A small toy record turns on a fixed spindle while a needle presses on it from one side. Design the spindle. Heights are from the back of the plastic case that holds it.

- The case has a 2.48 mm hole from z = 2.5 to 6.5 that must hold the spindle for good. Behind it, down to z = 0, the hole is 2.9 mm wide.
- The record's acetal bush has a 2.65 mm bore. It reaches from z = 6.5 to 21.5, and its front end is about 5.2 mm across.
- The record must stay on the spindle with 0.2 mm of end play.
- It turns at 242 rpm for 4 s at a time. The needle presses with 0.5 N, up to 22 mm from the axis.
- Everything goes together from the front, in one push.
- Quantity: 100,000 a year.

One push from the front has to fix the spindle and keep the record on it. That calls for a pin with a head, and at this volume heading from wire is the cheapest way to make one. Brass forms easily, doesn't rust and runs well in acetal.

The shank is 2.5 mm: a press fit in the case, helped by a knurl, and a running fit with 0.15 mm of play in the bush. A plain shank would have only 0.02 mm of interference, which can be lost in the tolerance of the moulded hole. So the shank has a straight knurl from z = 2.5 to 6, 2.55 to 2.6 mm over its crests. That gives 0.07 to 0.12 mm of interference in the case, and the knurl still passes through the bush with at least 0.05 mm to spare. The needle's moment is 0.5 × 22 = 11 N·mm, which bends the shank with only 7 MPa.

The underside of the head sits at z = 21.7, which gives the 0.2 mm of end play. The shank is 21.2 mm long, so its end stops 0.5 mm inside the case's back.

The head is 4.5 mm across and 1.2 mm high. It overlaps the bush's bore by 0.9 mm all round. The tip is coned, so that it finds the hole.

The part in FreeCAD (millimetres):

```python
"""Spindle. The underside of its head is at z = 0 here, which is 21.7 from the case's back; the shank points to -z."""

import math
import FreeCAD as App
import Part
from FreeCAD import Vector

PIN_D = 2.5
PIN_HEAD = (4.5, 1.2)
SPINDLE_HEAD = 21.7
SPINDLE_LONG = SPINDLE_HEAD - 0.5
KNURL_D, KNURL_SPAN, KNURL_RIDGES = 2.58, (2.5, 6.0), 24  # over the crests, 2.55 to 2.6; heights from the case's back

long = SPINDLE_LONG

r = PIN_D / 2
tip = Part.makeCone(r - 0.3, r, 0.5, Vector(0, 0, -long))
shank = Part.makeCylinder(r, long - 0.5, Vector(0, 0, 0.5 - long))
head = Part.makeCylinder(PIN_HEAD[0] / 2, PIN_HEAD[1])
head = head.makeFillet(0.5, [e for e in head.Edges if e.CenterOfMass.z > PIN_HEAD[1] - 0.01])

# the knurl that bites in the case: every second corner is a crest, and the others lie inside the shank
corners = [(r - 0.1 if k % 2 else KNURL_D / 2, math.pi * k / KNURL_RIDGES) for k in range(2 * KNURL_RIDGES)]
points = [Vector(far * math.cos(angle), far * math.sin(angle), KNURL_SPAN[0] - SPINDLE_HEAD) for far, angle in corners]
ridges = Part.Face(Part.makePolygon(points + points[:1])).extrude(Vector(0, 0, KNURL_SPAN[1] - KNURL_SPAN[0]))

pin = shank.multiFuse([tip, head, ridges]).removeSplitter()

result = pin
Part.show(result)
```
